The dome is the visible upper shell of a pet robot's head, 10,000 a year, in white. Positions are from the head's tilt pivot. A 35 mm camera bezel faces forward, 124 mm ahead and 50 mm up. A lid lies flush on top over a treat hopper with a mouth about 55 mm wide, and hinges on a 2 mm pin 56 mm behind and 73.4 mm up. A 14.4 mm latch button stands 84.5 mm ahead and 30 mm to the right. Behind it, 66 mm ahead, the lid's 15 mm wide catch comes down through a slot and hooks under the shell. A 9 mm pusher, 56 mm ahead and 51 to the right, lifts the freed lid. A cover under button and pusher hangs on two 2.6 mm screws from below, 48 mm up: one 72 ahead and 46 to the right, one 90 ahead and 17 to the right. A 3 mm status LED shines through a pinhole 87 mm ahead and 45 to the left. Six 2.6 mm screws come from below in pairs: 42 mm out, 100 ahead and 34 up; 82 out, 60 behind and 18 up; 40 out, 82 behind and 35 up. The head may be 240 mm wide. Owners will lift the whole robot, 22 N, by this shell, and pets will paw it.

A large white shell that gets pawed and wiped suits ABS, with a 2.2 mm wall. It is about 220 mm wide. The lid must lie flush, so its area is sunk by 2.4 mm, and a 2.2 mm deck below keeps the shell closed round the hopper's mouth. Pins cannot hold in a thin skin, so two round-topped lugs carry the hinge.

The camera stands on a boss that flares from 38.6 to 52 mm across and is blended into the shell with a 4 mm radius, which spreads a knock. Six bosses with 12 mm deep pilots take the screws that hold the shell, and two with 14 mm deep ones take the cover's; lifting by the camera pulls on the front two of the six with about 13 N each. The lower edge is an arch, and the mould parts along it. Camera boss and hinge holes don't draw upward, so a front slide forms the one and a side pin the other.

The part in CadQuery (millimetres):

```python
"""Dome. It faces -y, its right is -x, and z counts up from the floor; the head's tilt pivot lies along x at y = 48, z = 250."""

import math
import cadquery as cq

SIDES = (1, -1)
DRAFT = 0.7  # degrees, on ribs and bosses
SHUT_OFF = 3  # degrees, on the edges of openings where the halves of a mould shut on each other
GAP = 0.2  # between mouldings
PILOT = 2.05
BOSS = 5.6
HEAD_HALF, HEAD_FRONT, HEAD_REAR, HEAD_Y, HEAD_Z, HEAD_HIGH = 110, 106, 139, 25, 208, 132
HEAD_BLUNT, HEAD_FULL, HEAD_SQUARE, HEAD_TAPER, HEAD_FLAT = 2, 2.95, 3, 0.02, 0.03
ARCH = [(0, 270), (45, 262), (80, 248), (110, 217), (122, 199)]  # the head's lower edge: x, z
ARCH_PEAK = [(-24, 267.4), (0, 271.5), (24, 267.4)]  # in front it rises to a point under the camera
HEAD_WALL = 2.2
EYE_Y, EYE_Z, BEZEL_R, EYE_ROWS = -76, 300, 17.5, [(0, 19.3), (5, 21), (15, 22.8), (30, 24.6), (47, 26.2)]  # back from its face, radius
EYE_BLEND = 4
BEZEL_L = 10
BEZEL_KEY = (4, 1.8)  # wide, long: it keeps the camera level
LID_HALF, LID_LONG, LID_Y, LID_EYE_Z, LID_Z = 80, 60, 36, 150, 318
HINGE_Y = 104
HINGE_Z = 323.4
HINGE_R = 3
HINGE_HALF = 22
HINGE_PIN = 2
HINGE_PIN_L = 52
TONGUE, TAIL_BACK, LID_STOP, LID_STOP_DROP = 8.5, 7.4, 11.4, 2.9  # from the hinge: the open lid's tail bears under the deck
BUTTON_X, BUTTON_Y, BUTTON_D = -30, -36.5, 14.4
CATCH_SLOT, KEEPER_TOP = (-20.8, -14.5), 312.5  # the slot's front and back, level with the top of the keeper's ramp
BUTTON_Z = 306.2
CATCH_W = 15
CATCH_Z = 307
KEEPER_Y = -17.7
PUSHER_AT = (-51, -8)
PUSHER_Z = 305
PUSHER_D = 9
PUSHER_FLANGE = (11.5, 1.5)
PUSHER_TRAVEL = (-0.5, 6)
COVER_TOP = 298
COVER_SCREWS = [(-46, -24), (-17, -42)]
STATUS_AT = (45, -39)
STATUS_Z = 305.5
DOME_SCREWS = [(s * x, y, z) for x, y, z in ((42, -52, 284), (82, 108, 268), (40, 130, 285)) for s in SIDES]
ROTOR_R = 28
HOPPER_FRONT = -5


def sin(degrees):
    return math.sin(math.radians(degrees))


def cos(degrees):
    return math.cos(math.radians(degrees))


def tan(degrees):
    return math.tan(math.radians(degrees))


def box(x0, x1, y0, y1, z0, z1):
    return cq.Solid.makeBox(x1 - x0, y1 - y0, z1 - z0, cq.Vector(x0, y0, z0))


def rod(a, b, d, d_end=None):
    """A cylinder or cone from a to b."""
    a = cq.Vector(*a)
    way = cq.Vector(*b) - a
    if d_end is None:
        return cq.Solid.makeCylinder(d / 2, way.Length, a, way)
    return cq.Solid.makeCone(d / 2, d_end / 2, way.Length, a, way)


def hole(x, y, z0, z1, d):
    return rod((x, y, z0), (x, y, z1), d)


def peg(x, y, root, tip, d, draft=DRAFT):
    """A drafted boss or core pin, d across at its tip."""
    return rod((x, y, root), (x, y, tip), d + 2 * abs(tip - root) * tan(draft), d)


def pilot(x, y, mouth, floor, d=PILOT):
    """The drafted hole of a thread-forming screw, with its lead-in."""
    way = math.copysign(1, floor - mouth)
    lead_in = rod((x, y, mouth - way * 0.1), (x, y, mouth + way * 0.4), d + 0.8, d - 0.2)
    return rod((x, y, mouth), (x, y, floor), d, d - 2 * abs(floor - mouth) * tan(0.6)).fuse(lead_in)


def block(x0, x1, y0, y1, root, tip, draft=DRAFT):
    """A drafted rib or pocket with these sizes at its tip."""
    wide, long, g = abs(x1 - x0), abs(y1 - y0), abs(tip - root) * tan(draft)
    return (
        cq.Workplane("XY", origin=((x0 + x1) / 2, (y0 + y1) / 2, root))
        .rect(wide + 2 * g, long + 2 * g)
        .workplane(offset=tip - root)
        .rect(wide, long)
        .loft(ruled=True)
    )


def fin(x0, x1, corners, root, tip):
    """A flat, drafted rib across x with this outline in y and z."""
    return (
        cq.Workplane("YZ", origin=(min(x0, x1) - 1, 0, 0))
        .polyline(corners)
        .close()
        .extrude(abs(x1 - x0) + 2)
        .intersect(block(x0, x1, -200, 200, root, tip))
    )


def oval(half, front, rear, square, count=24):
    """Points round a full oval."""
    turns = [52.5 + 360 * k / count for k in range(count)]
    reach = [(abs(cos(a)) ** square + abs(sin(a)) ** square) ** (-1 / square) for a in turns]
    return [(half * f * cos(a), (rear if sin(a) > 0 else front) * f * sin(a)) for a, f in zip(turns, reach)]


def loop(points, parameters=None):
    edge = cq.Edge.makeSpline([cq.Vector(*p) for p in points], periodic=True, parameters=parameters)
    return cq.Wire.assembleEdges([edge])


def egg_section(t, inset=0.0):
    """The egg's outline at the share t of its height."""
    r = (1 - t ** HEAD_FULL) ** (1 / HEAD_BLUNT) * (1 - HEAD_TAPER * t)
    z = HEAD_Z + (HEAD_HIGH - inset) * t
    points = oval(r * (HEAD_HALF - inset), r * (HEAD_FRONT - inset), r * (HEAD_REAR - inset), 2 + (HEAD_SQUARE - 2) * r)
    return loop([(x, HEAD_Y + y, z) for x, y in points], list(range(len(points) + 1)))


def egg(inset=0.0, rows=13):
    """The egg lofted through evenly spaced sections; with inset, the room inside a wall."""
    end = (1 - HEAD_FLAT ** HEAD_BLUNT) ** (1 / HEAD_FULL)
    shares = [end * sin(0.45 * k) for k in range(201)]
    side = [(HEAD_HALF * (1 - t ** HEAD_FULL) ** (1 / HEAD_BLUNT), HEAD_HIGH * t) for t in shares]
    run = [0]
    for a, b in zip(side, side[1:]):
        run.append(run[-1] + math.dist(a, b))
    levels = [max(t for t, r in zip(shares, run) if r <= run[-1] * k / (rows - 1)) for k in range(rows)]
    return cq.Solid.makeLoft([egg_section(t, inset) for t in levels])


def under_arch():
    """All that lies under the head's arched lower edge."""
    points = [(s * x, z) for s, rows in ((-1, ARCH[:0:-1]), (1, ARCH)) for x, z in rows]
    line = cq.Workplane("XZ").spline(points).val()
    top = [(p.x, p.z) for p in line.positions([k / 12 for k in range(13)])]
    return (
        cq.Workplane("XZ", origin=(0, -120, 0))
        .spline(top)
        .lineTo(top[-1][0], 150)
        .lineTo(top[0][0], 150)
        .close()
        .extrude(-320)
        .intersect(box(0, 200, -200, 300, 100, 300))
        .mirror("YZ", union=True)
    )


def arch_peak():
    return cq.Workplane("XZ", origin=(0, -110, 0)).polyline(ARCH_PEAK).close().extrude(-50)


def funnel(eye, points, near, far, lift):
    """A cone that opens from eye through the points; lift raises it."""
    x0, y0, z0 = eye
    return cq.Solid.makeLoft(
        [loop([(x0 + (x - x0) * k, y0 + (y - y0) * k, z0 + lift + (z - z0) * k) for x, y, z in points]) for k in (near, far)],
        True,
    )


def lid_cone(lift=0.0):
    points = [(x, LID_Y + y, LID_Z) for x, y in oval(LID_HALF, LID_LONG, LID_LONG, 3.2)]
    return funnel((0, LID_Y, LID_EYE_Z), points, 0.8, 1.25, lift)


def keyhole(plane, r, z, bottom, spread=0.0):
    """A round-topped outline on an upright workplane."""
    return (
        plane.moveTo(r, z)
        .threePointArc((0, z + r), (-r, z))
        .lineTo(-r - spread, bottom)
        .lineTo(r + spread, bottom)
        .close()
    )


def eye_pocket():
    """The hollow of the camera boss, open downward."""
    rows = ((12, 17.8), (20, 21.2), (42, 23.6))
    return cq.Solid.makeLoft(
        [keyhole(cq.Workplane("XZ", origin=(0, EYE_Y + back, 0)), r, EYE_Z, 278, 0.5).val() for back, r in rows], True
    )


def eye_bore():
    seat = rod((0, EYE_Y - 1, EYE_Z), (0, EYE_Y + BEZEL_L, EYE_Z), 2 * BEZEL_R + 0.14, 2 * BEZEL_R - 0.13)
    keyway = rod((0, EYE_Y, EYE_Z), (0, EYE_Y + 12.5, EYE_Z), 2 * BEZEL_R - 0.15).intersect(
        box(-BEZEL_KEY[0] / 2 - 0.05, BEZEL_KEY[0] / 2 + 0.05, EYE_Y, 0, EYE_Z, 340)
    )
    return seat.fuse(rod((0, EYE_Y, EYE_Z), (0, EYE_Y + 12.5, EYE_Z), 2 * BEZEL_R - 2), keyway)


def dee(r, front, back, z):
    """The hopper's plan: square in front and round behind."""
    return (
        cq.Workplane("XY", origin=(0, 0, z))
        .moveTo(r, back)
        .threePointArc((0, back + r), (-r, back))
        .lineTo(-r, front)
        .lineTo(r, front)
        .close()
        .val()
    )


def eye_boss():
    return (
        cq.Workplane("YZ", origin=(0, EYE_Y, EYE_Z))
        .spline([(back, -r) for back, r in EYE_ROWS])
        .lineTo(EYE_ROWS[-1][0], 0)
        .lineTo(0, 0)
        .close()
        .revolve(360, (0, 0, 0), (1, 0, 0))
    )


def hinge_lug(x0, x1, bottom):
    """A round-topped lug about the lid's hinge."""
    return keyhole(cq.Workplane("YZ", origin=(x0, HINGE_Y, 0)), HINGE_R, HINGE_Z, bottom, 0.15).extrude(x1 - x0)


def hinge_bore(d):
    end = HINGE_PIN_L / 2 + 1
    return rod((-end, HINGE_Y, HINGE_Z), (end, HINGE_Y, HINGE_Z), d)


def dome_openings():
    """Hopper's mouth, slots for catch and hinge, and the holes of pusher, button and status light."""
    mouth = cq.Solid.makeLoft([dee(ROTOR_R - 0.6 + g, HOPPER_FRONT + 3 - g, 44, z) for g, z in ((0, 315), (1, 345))], True)
    return [
        mouth,
        block(BUTTON_X - CATCH_W / 2 - 0.1, BUTTON_X + CATCH_W / 2 + 0.1, *CATCH_SLOT, 340, KEEPER_TOP, SHUT_OFF),
        block(-HINGE_HALF - 0.25, HINGE_HALF + 0.25, HINGE_Y - TONGUE - 0.2, HINGE_Y + TAIL_BACK + 0.4, 335, 313),
        peg(*PUSHER_AT, 340, PUSHER_Z, PUSHER_D + 0.3, 0.55),
        peg(BUTTON_X, BUTTON_Y, 335, BUTTON_Z, BUTTON_D + 0.3, 0.55),
        hole(*STATUS_AT, 300, 330, 1.6),
        peg(*STATUS_AT, STATUS_Z - 1, STATUS_Z + 4.4, 3.05),
    ]


def cut_all(body, tools):
    for tool in tools:
        body = body.cut(tool)
    return body


collar_z, deck = BUTTON_Z + 1.8, 2 * HEAD_WALL + 0.2
keeper = [
    (BUTTON_Y + 7.7, CATCH_Z + 0.1),
    (KEEPER_Y, CATCH_Z + 0.1),
    (KEEPER_Y - 0.05, CATCH_Z + 1),
    (CATCH_SLOT[0], KEEPER_TOP),
    (CATCH_SLOT[0], 330),
    (BUTTON_Y + 7.6, 330),
]

# inside, less the deck under the lid, the bosses and the lid's keeper and stop
room = cq.Workplane(obj=egg(HEAD_WALL)).cut(lid_cone(-6).cut(egg(deck))).union(eye_pocket())
room = cut_all(room, [peg(x, y, 330, z, BOSS) for x, y, z in DOME_SCREWS])
room = room.cut(peg(BUTTON_X, BUTTON_Y, 335, collar_z, BUTTON_D + 3.2))
room = cut_all(room, [fin(BUTTON_X + s * 2, BUTTON_X + s * 3.5, keeper, 331, CATCH_Z) for s in SIDES])
room = room.cut(peg(*PUSHER_AT, 335, PUSHER_Z + PUSHER_FLANGE[1] + PUSHER_TRAVEL[1], PUSHER_D + 3.4))
room = room.cut(peg(*STATUS_AT, 320, STATUS_Z, BOSS))
room = cut_all(room, [peg(x, y, 330, COVER_TOP, BOSS - 0.2, 0.55) for x, y in COVER_SCREWS])
room = room.cut(
    block(-HINGE_HALF - 2, HINGE_HALF + 2, HINGE_Y - LID_STOP - 0.6, HINGE_Y - TONGUE + 1, 335, HINGE_Z - LID_STOP_DROP)
)

# the seam where the camera boss meets the egg is blended
part = (
    cq.Workplane(obj=egg())
    .union(eye_boss())
    .edges()
    .filter(lambda e: e.geomType() == "BSPLINE" and e.BoundingBox().ymax < 0 and e.BoundingBox().xlen > 1)
    .fillet(EYE_BLEND)
)
part = part.cut(under_arch()).cut(arch_peak()).cut(lid_cone().cut(egg(HEAD_WALL + GAP)))
for s in SIDES:
    part = part.union(hinge_lug(s * (HINGE_HALF + 0.45), s * HINGE_PIN_L / 2, HINGE_Z - 5))
part = part.cut(room)
part = cut_all(part, dome_openings() + [eye_bore()])
part = cut_all(part, [pilot(x, y, z, z + 12) for x, y, z in DOME_SCREWS])
part = cut_all(part, [pilot(x, y, COVER_TOP, COVER_TOP + 14) for x, y in COVER_SCREWS])
part = part.cut(hinge_bore(HINGE_PIN - 0.02))

result = part
```
